A ground steel pin, 1.5 mm in diameter (0 to −0.002), carries gears in a small servo. Its upper end has to be held in a boss of glass-filled nylon, and the nylon alone is too soft for it. Please design the piece between the two.

Datum is the boss's face. The blind hole in the boss is 2.05 mm deep and can be bored to suit, up to 2.4 mm. The pin reaches the hole's floor. A hardened gear turns on the pin, and its end face lies 0.08 mm outside the boss. It must rub on your piece and never on the nylon, with 0.03 mm of end play.

The pin pushes sideways with up to 250 N in a hard landing. Keep the nylon below 70 MPa. There is some grease. We need 20,000 a year.

Pressure on the nylon sets the outside diameter. With 1.85 mm of full-width seat, 250 N needs at least 250 / (70 × 1.85) = 1.93 mm. I take 2.1 mm, which gives 64 MPa and leaves a 0.3 mm wall round the pin.

The bush is 2.1 mm long in a 2.05 mm hole, so it stands out by 0.05 mm. The gear then has its 0.03 mm of play and meets brass first. Free-cutting brass runs well against hardened steel and is quickly turned from bar.

The bore is reamed to 1.49 mm, so the pin is a light press. The hole in the boss should be 2.08 mm, for a press there too. The inner end tapers over 0.2 mm to start straight in the nylon, and the bore has a 0.05 mm chamfer where the pin enters.

The model, in CadQuery:

```python
"""Pin bush B. z = 0 is its thrust face, 0.05 mm outside the boss's face; +z runs into the hole."""

import cadquery as cq

FINE_LEAD_IN = 0.1
BORE_CHAMFER = 0.05
PIN_B_D = 1.5
BUSH_D = 2.1
BUSH_B_LONG = 2.1
BUSH_LEAD = 0.2
PIN_GRIP = 0.01

bush_r = BUSH_D / 2
bore_r = (PIN_B_D - PIN_GRIP) / 2

result = (
    cq.Workplane("XZ")
    .polyline(
        [
            (bore_r + BORE_CHAMFER, 0),
            (bush_r, 0),
            (bush_r, BUSH_B_LONG - BUSH_LEAD),
            (bush_r - FINE_LEAD_IN, BUSH_B_LONG),
            (bore_r, BUSH_B_LONG),
            (bore_r, BORE_CHAMFER),
        ]
    )
    .close()
    .revolve(360, (0, 0, 0), (0, 1, 0))
)
```
